- Holds one bearing of a crane's wheel axle, under a frame member.
- Datum: the axle's centre line, and the member's centre line above it. The member is 80 wide; its underside is 85 above the axle.
- Bearing: spherical roller, 65 × 100 × 35. The axle has a 72 collar on the bearing's inboard side.
- Wheel: inner face 63 outboard of the member's centre line, tread centre at 100.
- Member's screw holes, for M12 from above, lie on its centre line: at −45, 0 and 45 along the rail on driven axles, at −45 and 0 on the others.
- Loads: 71 kN upward when the crane stands on one rail; 11 kN downward on the opposite box; 10 kN along the rail from the drive.
- The same part serves all positions. 80 a year.

The axle bends less the closer its bearing sits to the wheel, so the box reaches past its screws. It is 70 thick, from 20 inboard of the member's centre line to 50 outboard, and clears the wheel by 13. The 100 mm seat is bored 58 deep from the inner face. The bearing lies at its bottom, centred 20.5 outboard and still under the member. A 12 mm lip with a 90 mm window retains it.

The 71 kN goes straight up through 35 mm of steel into the member. Below and beside the seat, 15 mm is enough for the lighter reverse load.

Three M12 threads suit both hole patterns. They are 28 deep, which leaves 7 mm over the seat at the middle one.

S355 bright bar, 130 × 150, gives a flat top without milling. The piece is sawn, bored in one setting and tapped.

CAD program (OpenSCAD, mm):

```openscad
// Axle box.
// Bright bar, drawn about the axle with its inner face on Z = 0 and its top toward +Y.

$fn = 96;

bearing_d = 100;  // outside diameter of the 24013 bearing
axle_drop = 85;  // from the member's underside down to the axle's centre line
axle_box = [130, 150, 70];
axle_window = 90;
axle_seat_depth = 58;  // a box's seat opens inward, and its bearing lies at the bottom, close to the wheel
axle_box_taps = [-45, 0, 45];
axle_box_tap_d = 12;
axle_box_tap_depth = 28;
axle_box_tap_edge = 20;  // from the box's inner face
eps = 0.01;

module axle_box() {
    difference() {
        translate([-axle_box.x / 2, axle_drop - axle_box.y, 0])
            cube(axle_box);

        // window
        translate([0, 0, -eps])
            cylinder(d = axle_window, h = axle_box.z + 2 * eps);

        // bearing seat
        translate([0, 0, -eps])
            cylinder(d = bearing_d, h = axle_seat_depth + eps);

        // taps, down from the top
        for (x = axle_box_taps)
            translate([x, axle_drop + eps, axle_box_tap_edge])
                rotate([90, 0, 0])
                    cylinder(d = axle_box_tap_d, h = axle_box_tap_depth + eps);
    }
}

axle_box();
```
